A small coupling turns an encoder spindle from a motor shaft, and both shafts carry the same hub. Each shaft ends in a stub 6.03 mm across and 4.7 mm long; its shoulder is the datum. On the encoder side the shoulder is flush with a ball bearing whose inner ring is 10.5 mm across, and a fixed lip with a 13.5 mm bore covers the first 1.5 mm beyond it. The two hubs meet a floating disc between them, 20 mm across and 3 mm thick, which grips a 3 mm wide tongue on each side of the centre, from 6 mm radius outward. The disc floats in a 4 mm gap that begins 5 mm from each shoulder. Torque is slight, speed reaches 4,000 rpm, and the hub must not slip. Yearly number: 40,000.

All its shapes are steps along one axis, which suits pressing and sintering; only the bore is sized afterwards. The 6 mm bore presses onto the stub by 0.03 mm, so no screw upsets the balance.

The boss is 10.4 mm across and stops on the shoulder, so of the bearing it can touch only the inner ring. It is 2 mm long and passes through the 1.5 mm lip, which leaves 0.5 mm between the lip and the 20 mm disc behind it.

That disc is 3 mm thick and carries two tongues 3 mm wide, from 6 mm radius to the rim. They are 3.2 mm high: 0.5 crosses the gap to the floating disc and 2.7 enters it, so they end 0.3 mm short of its far face and can't rub on the opposite hub.

The part in build123d (millimetres):

```python
"""Coupling hub. Origin on the boss that bears on its shoulder."""

from build123d import *

STUB_D = 6
COUPLING_D, HUB_L, HUB_BOSS_D, HUB_BOSS_L = 20, 5, 10.4, 2  # Oldham coupling
DOG_W = 3
DOG_H = 3.2
DOG_IN = 6
STANDING = (Align.CENTER, Align.CENTER, Align.MIN)


def dogs():
    with BuildSketch() as sketch:
        Rectangle(COUPLING_D, DOG_W)
        Rectangle(2 * DOG_IN, COUPLING_D, mode=Mode.SUBTRACT)
        Circle(COUPLING_D / 2, mode=Mode.INTERSECT)
    return sketch.sketch


with BuildPart() as hub:
    Cylinder(HUB_BOSS_D / 2, HUB_BOSS_L, align=STANDING)
    with Locations((0, 0, HUB_BOSS_L)):
        Cylinder(COUPLING_D / 2, HUB_L - HUB_BOSS_L, align=STANDING)
    extrude(Pos(0, 0, HUB_L) * dogs(), DOG_H)
    Hole(STUB_D / 2)

result = hub.part
```
